Two gears of a mini servo share one fixed pin. Its foot is held in the deck; this piece seats its top in the moulded roof.
1. The pin is 1.2 mm, hardened and ground. It enters from below as the roof is closed, and ends 1.25 mm above the upper gear's thrust plane.
2. That gear turns at about 1,000 rpm and rubs on the seat's underside, greased.
3. Sideways load at stall is about 60 N; keep the resin under 30 MPa.
4. From the thrust plane to the outside of the roof there is only 1.85 mm, of which the first 0.25 mm is open, and the roof must stay closed.
5. It must not be pushed up or pulled out.

With so little depth, the seat has to get its area from its diameter. I make it 2.4 mm across and 1.35 mm long, with 1.1 mm of that in the resin, so 60 N gives 60/(2.4 × 1.1) = 23 MPa. That leaves 0.5 mm of roof above it and 0.1 mm above the pin's end.

It is turned from brass bar, reamed, and moulded into the roof. A short bush has little surface to hold by, so a ring 2.7 mm across stands out round its middle, with sloping sides that resin fills round easily. It holds against push and pull.

The bore opens with a 0.15 mm chamfer, which helps the pin find it when the roof comes down. The remaining flat face, 0.45 mm wide, takes the gear's thrust.

The model, in CadQuery:

```python
"""Pin bush."""

import cadquery as cq

SHORT_LEAD = 0.2
MAIN_PIN_D, CENTRE_PIN_D, END_PIN_D = 1.5, 1.2, 1.0
PIN_SEAT_TOP = 29.8
END_PLAY = 0.05
GEARS = {
    1: dict(pin=CENTRE_PIN_D, play=0.02, z=20.9, length=3.8, face=0.7, wheel_on_top=False, hub=0.2),
    2: dict(pin=END_PIN_D, play=0.02, z=23.6, length=5.0, face=0.8, wheel_on_top=False, hub=0.2),
    3: dict(pin=CENTRE_PIN_D, play=0.02, z=24.75, length=3.65, face=1.0, wheel_on_top=True, hub=0),
    4: dict(pin=MAIN_PIN_D, play=0.02, z=20.2, length=6.85, face=2.2, wheel_on_top=True, hub=0),
}
GEAR_HEAD = {n: gear["z"] + gear["length"] + END_PLAY for n, gear in GEARS.items()}
PIN_BUSH = (CENTRE_PIN_D, 2.4, PIN_SEAT_TOP - GEAR_HEAD[3], 2.7, 0.45, 0.6, 1.0)
BUSH_LEAD = 0.15


def turned(points):
    """A half section (radius, height), revolved about z."""
    return cq.Workplane("XZ").polyline(points).close().revolve(360, (0, 0), (0, 1))


def bush_outside(bush):
    """The outside of a bush, as (radius, distance from its thrust face)."""
    _, outside, length, anchor_d, start, crest, end = bush
    r = outside / 2
    return [(r, 0), (r, start), (anchor_d / 2, crest), (r, end), (r, length - SHORT_LEAD), (r - SHORT_LEAD / 2, length)]


size = PIN_BUSH

bore_r, length = size[0] / 2, size[2]
sleeve = turned([(bore_r + BUSH_LEAD, 0), *bush_outside(size), (bore_r, length), (bore_r, BUSH_LEAD)])

result = sleeve
```
